- A standby generator's diesel is drawn from its tank through this part; a second one returns the surplus. That makes 600 a year.
- It hangs upright from a boss in the tank's deck. The boss has a bore of 16.1 mm, 24 mm long, whose upper end lies 515 mm above the tank's floor.
- The hose fitting above the boss has a 10 mm bore, which should stay the narrowest place.
- Inside, the tank measures 3,191 × 1,080 mm and is 490 mm high. The top 20 mm stay empty.
- At least 1,300 L must be within reach. The engine burns 72 L/h.
- Water and dirt collect on the floor and must not be drawn in.
- A baffle stands 27.5 mm from the tube's axis.
- It stays in diesel for the life of the tank.

This is a plain length of 16 × 1.5 mm steel tube, sawn square at both ends and silver brazed into the boss. It is left bare, since it hangs in diesel.

The length decides how much fuel can be used. Each millimetre of depth holds 3.19 × 1.08 = 3.45 L. To reach 1,300 L, the mouth may sit at most about 93 mm above the floor. At 475 mm long the tube ends 40 mm above it. That puts (490 − 20 − 40) × 3.45 = about 1,480 L within reach, and leaves 138 L below the mouth, where water and dirt can settle.

The 1.5 mm wall leaves a bore of 13 mm, wider than the fitting's 10, so the tube does not throttle the line. The 72 L/h that the engine burns move through it at 20,000 / 133 = 150 mm/s; the surplus that returns comes on top.

CAD program (FreeCAD, mm):

```python
"""Dip tube."""

import FreeCAD as App
import Part
from FreeCAD import Vector

DIP_D = 16
DIP_WALL = 1.5
DIP_L = 475

diameter = DIP_D
bore = DIP_D - 2 * DIP_WALL
length = DIP_L

outside = Part.makeCylinder(diameter / 2, length)
inside = Part.makeCylinder(bore / 2, length)

result = outside.cut(inside)
Part.show(result)
```
